The wire feeder on our welding robot is at welding potential, while the 5 mm steel shelf under it is earthed. The shelf must be clamped between two identical insulating pieces, one above and one below, so the year's need is 800.

From the feeder's centre: its foot is 44 × 130 mm, and a steel backing plate of the same size presses from below. Two M8 screws, 45 mm ahead of and behind the centre, join them, each pulling about 6 kN. They pass the shelf in insulating bushes of 12 mm diameter, which must carry no load; each bush is 14 mm long and starts at the backing plate. The shelf has slots, and the feeder may slide along them with its insulators. The shelf is 112 mm wide. Metal dust settles on everything.

With conducting dust about, the path over the surface matters more than the thickness. I let the plate stand 10 mm proud of the live metal all round, 64 × 150 mm. Round the outline, leakage then has 10 mm of face and 5 mm of edge to cross before it reaches the shelf.

Phenolic laminate holds its clamping force better than a soft plastic. The two screws press with 12 kN on some 5500 mm², about 2 MPa on average and more near the screws. At 5 mm each, two plates and the shelf make a 15 mm stack, so a 14 mm bush stays 1 mm short and carries nothing.

The holes are 12.5 mm for the bushes. The outline and holes are milled, because a laser would leave a conducting char on exactly the edges that have to insulate.

CAD program (build123d, mm):

```python
"""Feeder insulator. On each side of the earthed shelf; it stands 10 mm proud of the live foot or backing plate all round."""

import math
from typing import NamedTuple
from build123d import *

CUT = Mode.SUBTRACT
METRIC = {3: (0.5, 3.4, 5.5, 2.5), 4: (0.7, 4.5, 7, 3), 5: (0.8, 5.5, 8.5, 4), 6: (1, 6.6, 10, 5),
          8: (1.25, 9, 13, 6), 10: (1.5, 11, 16, 8), 12: (1.75, 13.5, 18, 10)}


def level(z, x=0, y=0, way=1):
    return Plane((x, y, z), x_dir=(1, 0, 0), z_dir=(0, 0, way))


def point(frame, x=0, y=0, z=0):
    return [round(c, 3) for c in (frame * Pos(x, y, z)).position]


def corners(u, v):
    return [(u, v), (-u, v), (-u, -v), (u, -v)]


def contour(points):
    """A closed outline through (u, v), or (u, v, radius) where the corner is rounded."""
    spots, runs = [Vector(*p[:2]) for p in points], []
    for k, p in enumerate(points):
        here = spots[k]
        if len(p) == 2:
            runs.append([here])
            continue
        back, on = (spots[k - 1] - here).normalized(), (spots[(k + 1) % len(spots)] - here).normalized()
        half = math.radians(back.get_angle(on)) / 2
        crown = here + (back + on).normalized() * (p[2] / math.sin(half) - p[2])
        runs.append([here + back * p[2] / math.tan(half), crown, here + on * p[2] / math.tan(half)])
    return joined(runs)


def joined(runs):
    """A face bounded by corners and three-point arcs, with straight lines between them."""
    edges = []
    for run, following in zip(runs, runs[1:] + runs[:1]):
        if len(run) == 3:
            edges.append(Edge.make_three_point_arc(*run))
        if (following[0] - run[-1]).length > 1e-6:
            edges.append(Edge.make_line(run[-1], following[0]))
    face = Face(Wire(edges))
    return face if face.normal_at().Z > 0 else -face


def oblong(w, h, r, u=0, v=0):
    return contour([(u + a, v + b, r) for a, b in corners(w / 2, h / 2)])


def raised(face, plane, height, mode=Mode.ADD, taper=0):
    """Extrudes an outline from a plane, with draft if asked; a negative height goes behind it."""
    if not taper:
        return extrude(plane * face, abs(height), plane.z_dir * math.copysign(1, height), mode=mode)
    solid = Solid.extrude_taper(face, (0, 0, abs(height)), taper)
    return add(plane * (solid if height > 0 else solid.mirror(Plane.XY)), mode=mode)


def turned(points, plane=Plane.XY, mode=Mode.ADD):
    """Revolves a profile of (radius, height) about the plane's normal."""
    return revolve(plane.location * (Plane.XZ * contour(points)), Axis(plane.origin, plane.z_dir), mode=mode)


def tube(outside, inside, z0, z1, plane=Plane.XY, mode=Mode.ADD):
    return turned([(inside / 2, z0), (outside / 2, z0), (outside / 2, z1), (inside / 2, z1)], plane, mode)


class Bolts(NamedTuple):
    """A screwed joint: a place for each screw on the joint face, looking toward its head; thread, length and grip."""
    places: list
    m: int
    length: float
    grip: float

    @property
    def tapped(self):
        return math.ceil(self.length - self.grip + 2 * METRIC[self.m][0])

    @property
    def drilled(self):
        return math.ceil(self.tapped + 2.5 * METRIC[self.m][0])

    def within(self, frame):
        """The same joint in the coordinates of a piece that stands at frame."""
        return self._replace(places=[frame.inverse() * p for p in self.places])

    def offset(self, height):
        return self._replace(places=[p * Pos(0, 0, height) for p in self.places])

    def heads(self, link=Location()):
        return [link * p * Pos(0, 0, self.grip) for p in self.places]

    def threads(self, depth=None):
        return [{"male": False, "d": self.m, "pitch": METRIC[self.m][0], "from": point(p), "to": point(p, z=-(depth or self.tapped))} for p in self.places]


def bolts(face, spots, m, length, grip, way=1):
    """Screws at spots of a face; with way -1 their heads lie behind it."""
    return Bolts([face.location * Pos(u, v) * Rot(90 - 90 * way, 0, 0) for u, v in spots], m, length, grip)


SADDLE_Z = 88
SHELF_T = 5
FEEDER_AT = (-2, 170)
FEEDER_PAD = (64, 150, 5)
FEEDER_BUSH = (12, 8.4, 14)
FEEDER_WASHER = (16, 8.4, 1.6)
BACKING_T = 5
FEEDER_BOLTS = bolts(level(SADDLE_Z + SHELF_T + FEEDER_PAD[2], *FEEDER_AT), [(0, -45), (0, 45)], 8, 35, 2 * FEEDER_PAD[2] + SHELF_T + BACKING_T + FEEDER_WASHER[2], -1)
FEEDER_PLATE, BUSH_HOLE = level(SADDLE_Z + SHELF_T, *FEEDER_AT).location, FEEDER_BUSH[0] + 0.5

with BuildPart() as plate:
    raised(oblong(*FEEDER_PAD[:2], 8), Plane.XY, FEEDER_PAD[2])
    for place in FEEDER_BOLTS.within(FEEDER_PLATE).places:
        tube(BUSH_HOLE, 0, 0, FEEDER_PAD[2], Plane(place), CUT)

result = plate.part
```
